- A dark, glossy face on the front of a white camera column; looks only, no load.
- It lies on a painted sheet cover 190 mm wide. From above, the cover's front is a shallow vee: nose radius 250, flanks falling back 14 mm over 95, corners of radius 35 into the sides.
- Heights from the cover's top edge: the panel stays between 10 and 250 mm below it.
- The cover has no holes in its front, and none may be added.
- Indoors, up to 40 °C, wiped with mild cleaner.
- Yearly need: 50.

With no holes allowed, the panel has to be light and follow the cover closely enough to be stuck on. Acrylic 2 mm thick does this. It is dark right through, so its cut edges need no paint. It is laser-cut flat and bent hot over a form.

The outline is a shield 222 mm high, starting 17 mm under the cover's top edge. Across its back it is 184 mm wide at the top and 168 mm lower down, and it narrows to 124 mm at the foot before the bottom corners are rounded by 22 mm.

At the top it therefore reaches well round the 35 mm corners. That hides its upright edges from the front, and it is the reason for hot bending: a flat sheet held down by adhesive would keep pulling away at the corners.

The model, in CadQuery:

```python
"""Column panel. z runs up from the floor, and the cover's top edge lies at z = 1234; the front faces -y."""

import cadquery as cq

COLUMN_W = 95
COLUMN_Y = 238
COLUMN_SHOULDER = 14
COLUMN_SEAM = 345
COLUMN_RADII = (250, 35)  # nose, front corners
PANEL_Z, PANEL_T, PANEL_WIDTHS = (995, 1217), 2, (92, 84, 62)


def column_plan():
    """The column's section from its nose back to the seam."""
    nose, front = COLUMN_RADII
    shoulder = COLUMN_Y + COLUMN_SHOULDER
    points = [
        (0, COLUMN_Y),
        (COLUMN_W, shoulder),
        (COLUMN_W, COLUMN_SEAM),
        (-COLUMN_W, COLUMN_SEAM),
        (-COLUMN_W, shoulder),
    ]
    return (
        cq.Sketch()
        .polygon([*points, points[0]])
        .vertices(">>Y[1]").fillet(front).reset()
        .vertices("<Y").fillet(nose).reset()
    )


def panel_shield():
    """The dark panel's outline (x, z), seen from the front."""
    (low, high), (top, waist, foot) = PANEL_Z, PANEL_WIDTHS
    half = [(foot, low), (waist, low + 70), (top, high)]
    points = half + [(-x, z) for x, z in half[::-1]]
    return (
        cq.Sketch()
        .polygon([*points, points[0]])
        .vertices(">>Y[1]").fillet(250).reset()
        .vertices("<Y").fillet(22).reset()
        .vertices(">Y").fillet(2).reset()
    )


column = (
    cq.Workplane("XY", origin=(0, 0, PANEL_Z[0] - 5))
    .placeSketch(column_plan())
    .extrude(PANEL_Z[1] - PANEL_Z[0] + 10)
)
patch = column.intersect(cq.Workplane("XZ").placeSketch(panel_shield()).extrude(-COLUMN_SEAM))

front_faces = [face for face in patch.faces().vals() if face.normalAt().y < -0.1]
plates = [cq.Solid.makeSolid(face.thicken(PANEL_T).Shells()[0]) for face in front_faces]
panel = plates[0].fuse(*plates[1:]).clean()

result = cq.Workplane(obj=panel)
```
